On a drone, a brace tube ends against an arm tube, and a split clamp joins the two. Wanted: the clamp's upper half. Datum: the point where both tube axes meet, in one level plane. Seen from above, the brace lies along -x, and the arm runs outward at 56° from +x toward +y.

- Arm: 25 mm outside, continuous. It must not be drilled.
- Brace: 20 mm outside, ending 27 mm short of the datum.
- Lower half: top face 0.5 mm below the axes, 15.5 mm thick, with 2.4 mm pilot holes. Along and across the arm they lie at 11 mm outward, 15.5 mm to both sides, and at 13 mm inward, 15.5 mm on the side away from the brace. Two more are at x = -48, y = ±13 mm.
- Leave a 1 mm gap between the halves.
- Load: about 9 N along the brace, with shaking at 28 to 47 Hz.
- 40 a year.

The steady load is only 9 N, so a light plastic clamp will do, provided it grips over some length. I sinter it from PA12, which forms the two crossing seats without supports.

The half is 15.5 mm thick, from the gap to 16 mm above the axes. That leaves 3.5 mm over the arm and 6 mm over the brace. The arm's block is 37 mm wide. The neck is 32 mm wide and reaches 63 mm from the datum, so it holds the last 36 mm of the brace. Large radii join the two, and each seat has a 0.5 mm lead-in.

Five 3.4 mm holes match the lower half's pilots. The heads sit 11 mm above the axes in pockets open to the side, so a 2.9 x 22 thread-forming screw goes 10.5 mm into the lower half. The holes pass close to the tubes to keep the clamp narrow. Only 1.3 mm of nylon is left there, so the screws must be tightened with care.

The part in CadQuery (millimetres):

```python
"""Brace clamp top A."""

import math
import cadquery as cq

M3_CLEAR = 3.4
LEAD_IN = 0.5
SPLIT = 1  # gap that the screws of a split clamp draw on
MOTOR_X = 421
MOTOR_Y = 428
ARM_ANGLE = 56
ARM_D = 25
BRACE_D = 20
BRACE_L = 576
BRACE_Y = 271
BRACE_X = MOTOR_X - (MOTOR_Y - BRACE_Y) / math.tan(math.radians(ARM_ANGLE))
KNEE_H, KNEE_NECK, KNEE_NECK_W, KNEE_IN, KNEE_OUT, KNEE_W, KNEE_SEAT = 16, 63, 32, 20, 17, 37, 11
KNEE_ARM_SCREWS, KNEE_BRACE_SCREWS = [(11, 15.5), (11, -15.5), (-13, -15.5)], [(-48, 13), (-48, -13)]


def point(u, v):
    a = math.radians(ARM_ANGLE)
    return (u * math.cos(a) - v * math.sin(a), u * math.sin(a) + v * math.cos(a))


KNEE_SCREWS = [point(*p) for p in KNEE_ARM_SCREWS] + KNEE_BRACE_SCREWS


def bore(diameter, start, end):
    """A tube's seat along x, with a lead-in at each end."""
    r = diameter / 2
    return (
        cq.Workplane("XY")
        .polyline([(start, 0), (end, 0), (end, r + LEAD_IN), (end - LEAD_IN, r), (start + LEAD_IN, r), (start, r + LEAD_IN)])
        .close()
        .revolve(360, (0, 0, 0), (1, 0, 0))
    )


def corner(u, v):
    return point(u, v * KNEE_W / 2)


neck = KNEE_NECK_W / 2
outline = (
    cq.Sketch()
    .polygon([
        (-KNEE_NECK, -neck), (-34, -neck), corner(-KNEE_IN, -1), corner(KNEE_OUT, -1),
        corner(KNEE_OUT, 1), (-24, neck), (-KNEE_NECK, neck), (-KNEE_NECK, -neck),
    ])
    .vertices(cq.selectors.BoxSelector((-40, -50, -1), (-20, 50, 1)))
    .fillet(25)
    .reset()
    .vertices(cq.selectors.BoxSelector((-10, -50, -1), (50, 50, 1)))
    .fillet(3)
    .reset()
    .vertices("<X")
    .fillet(3)
    .reset()
)

half = (
    cq.Workplane("XY", origin=(0, 0, SPLIT / 2))
    .placeSketch(outline)
    .extrude(KNEE_H - SPLIT / 2)
    .faces(">Z")
    .edges()
    .fillet(2.5)
    .cut(bore(ARM_D, -3 * KNEE_IN, KNEE_OUT).rotate((0, 0, 0), (0, 0, 1), ARM_ANGLE))
    .cut(bore(BRACE_D, -KNEE_NECK, BRACE_L / 2 - BRACE_X + 1))
    .cut(cq.Workplane("XY").pushPoints(KNEE_SCREWS).circle(M3_CLEAR / 2).extrude(KNEE_H))
)

for (x, y), way in zip(KNEE_SCREWS, (ARM_ANGLE + 90, ARM_ANGLE - 90, ARM_ANGLE - 90, 90, -90)):  # seats for the heads, open to the side
    seat = (
        cq.Workplane("XY", origin=(x, y, KNEE_SEAT))
        .transformed(rotate=(0, 0, way))
        .center(3, 0)
        .slot2D(12, 6)
        .extrude(KNEE_H)
    )
    half = half.cut(seat)

result = half
```
